Holds a depth camera behind the front skin of an indoor robot, looking out through a window. Datum: window centre on the skin's inside face, x across, y up, mm.

- Camera: 90 × 25 with fully rounded ends, 25 deep, 75 g. Two M3 threads in its back at (±22.5, 0); a USB plug enters the middle of the back.
- Window: 80 × 18. The camera's face should sit just behind it without touching the skin.
- Skin: 1.5 thick, with holes for M2.5 screws at (±41, 17), driven from outside, 6 long.
- The camera must keep its aim when the robot bumps over sills, and must come out for replacement.
- 150 a year; no budget for a mould.

At 150 a year without a mould, printed PA12 suits a closed cup with bosses. It is sintered open side up.

The pocket follows the camera with 0.5 of play all round. It is 25.8 deep, so two M3 screws through the back pull the camera onto the floor and leave its face 0.8 behind the skin. The aim then depends on one flat surface and not on the play. A gap of 0.3 would be too small: sintered PA12 holds such a depth only to about ±0.3, so a shallow pocket would let the camera touch the skin. With 0.8, the face lies 0.5 to 1.1 behind the skin. Walls and floor are 3 thick. A 16 hole in the floor passes the USB plug.

The skin's screws lie above the camera's rounded ends, where two 9 mm bosses fit without cutting into the pocket. Threads cut in nylon would wear, so each boss has a 3.5 hole for a heat-set M2.5 insert. The hole is 7 deep, so the 4.5 mm of screw behind the skin cannot touch its bottom.

The model, in CadQuery:

```python
"""Camera cradle."""

import cadquery as cq

CLEAR = {2.5: 2.9, 3: 3.4, 4: 4.5, 5: 5.5, 6: 6.6, 8: 9}
CAMERA, CAMERA_SCREW = (90, 25, 25), 22.5  # depth camera with two M3 threads 45 apart
CRADLE_WALL, CRADLE_SCREWS = 3, [(-41, 17), (41, 17)]

deep = CAMERA[2] + 0.8  # sintering may take 0.3 of the gap to the skin
cradle = (
    cq.Workplane("XY")
    .slot2D(CAMERA[0] + 2 * CRADLE_WALL + 1, CAMERA[1] + 2 * CRADLE_WALL + 1)
    .extrude(-deep - CRADLE_WALL)
    .pushPoints(CRADLE_SCREWS)
    .circle(4.5)
    .extrude(-12)
    .moveTo(0, 0)
    .slot2D(CAMERA[0] + 1, CAMERA[1] + 1)
    .cutBlind(-deep)
    .pushPoints(CRADLE_SCREWS)
    .hole(3.5, 7)  # heat-set inserts
    .pushPoints([(-CAMERA_SCREW, 0), (CAMERA_SCREW, 0)])
    .hole(CLEAR[3])
    .moveTo(0, 0)
    .hole(16)  # USB plug
)

result = cradle
```
